- Carries the power electronics in the hull of a tracked carrier, and leads their heat away.
- Datum: hull centreline x = 0, machine's middle y = 0.
- Two motor controllers at (±108, 292), feet 116 x 176, M5 holes at ±40, ±80; allow 60 W of heat each.
- Contactor at (0, 275), M5 at y ±52. Minus post at (0, 180), M5 at x ±72. Receiver at (-66, 85), M5 at ±72, ±36. All feet are 4 thick.
- It stands on two aluminium bars, 19 wide, at x = ±160, which pass heat to the hull floor. M6 screws come up through them at y = 60, 190 and 390.
- A battery drawer slides 9.5 below it.
- Room: x ±175, y -7 to 413.
- It goes in through the hull's end, fully equipped.
- 150 a year.

Heat settles the material. From a controller's middle to its bar is 52 mm, through a section of 176 x 6.35 mm. In aluminium, 60 W then costs about 17 K; in steel of the same thickness it would be about 56 K.

The plate is 340 x 365 mm, which clears the hull by 5 mm on each side and holds every foot. It is laser-cut flat, with corners of radius 8 mm.

Nobody can hold a nut under it once it is in, so all 22 holes are tapped: sixteen M5 for the devices and six M6 for the mounting screws. At 6.35 mm, the plate gives an M6 thread one diameter of engagement. An M5 x 10 screw through a 4 mm foot ends inside the plate, so nothing hangs down towards the drawer.

The model, in FreeCAD:

```python
"""Equipment plate."""

import FreeCAD as App
import Part
from FreeCAD import Vector

SIDES = (1, -1)  # right, left; also the two ways along y


def corners(x, y):
    return [(i * x, j * y) for i in SIDES for j in SIDES]


def shifted(points, at):
    return [(x + at[0], y + at[1]) for x, y in points]


PLATE_W, PLATE_Y, PLATE_T = 340, (35, 400), 6.35
PLATE_FOOT_X = 160
PLATE_SCREW_Y = (60, 190, 390)
PLATE_SCREWS = [(s * PLATE_FOOT_X, y) for s in SIDES for y in PLATE_SCREW_Y]
CONTROLLER_AT = [(s * 108, 292) for s in SIDES]
CONTROLLER_HOLES = corners(40, 80)
CONTACTOR_AT = (0, 275)
CONTACTOR_HOLES = [(0, s * 52) for s in SIDES]
MINUS_AT = (0, 180)
MINUS_HOLES = [(s * 72, 0) for s in SIDES]
RECEIVER_AT = (-66, 85)
RECEIVER_HOLES = corners(72, 36)


def rounds(points, d, z0, z1):
    """Cylinders along z, from z0 to z1."""
    return [Part.makeCylinder(d / 2, abs(z1 - z0), Vector(x, y, min(z0, z1))) for x, y in points]


DEVICE_SCREWS = [hole for at in CONTROLLER_AT for hole in shifted(CONTROLLER_HOLES, at)]
DEVICE_SCREWS += shifted(CONTACTOR_HOLES, CONTACTOR_AT) + shifted(MINUS_HOLES, MINUS_AT) + shifted(RECEIVER_HOLES, RECEIVER_AT)
PLATE_TAPS = {6: PLATE_SCREWS, 5: DEVICE_SCREWS}

part = Part.makeBox(PLATE_W, PLATE_Y[1] - PLATE_Y[0], PLATE_T, Vector(-PLATE_W / 2, PLATE_Y[0], 0))
part = part.makeFillet(8, [e for e in part.Edges if e.BoundBox.ZLength > PLATE_T / 2])
for size, points in PLATE_TAPS.items():
    part = part.cut(rounds(points, size, 0, PLATE_T))

result = part
Part.show(result)
```
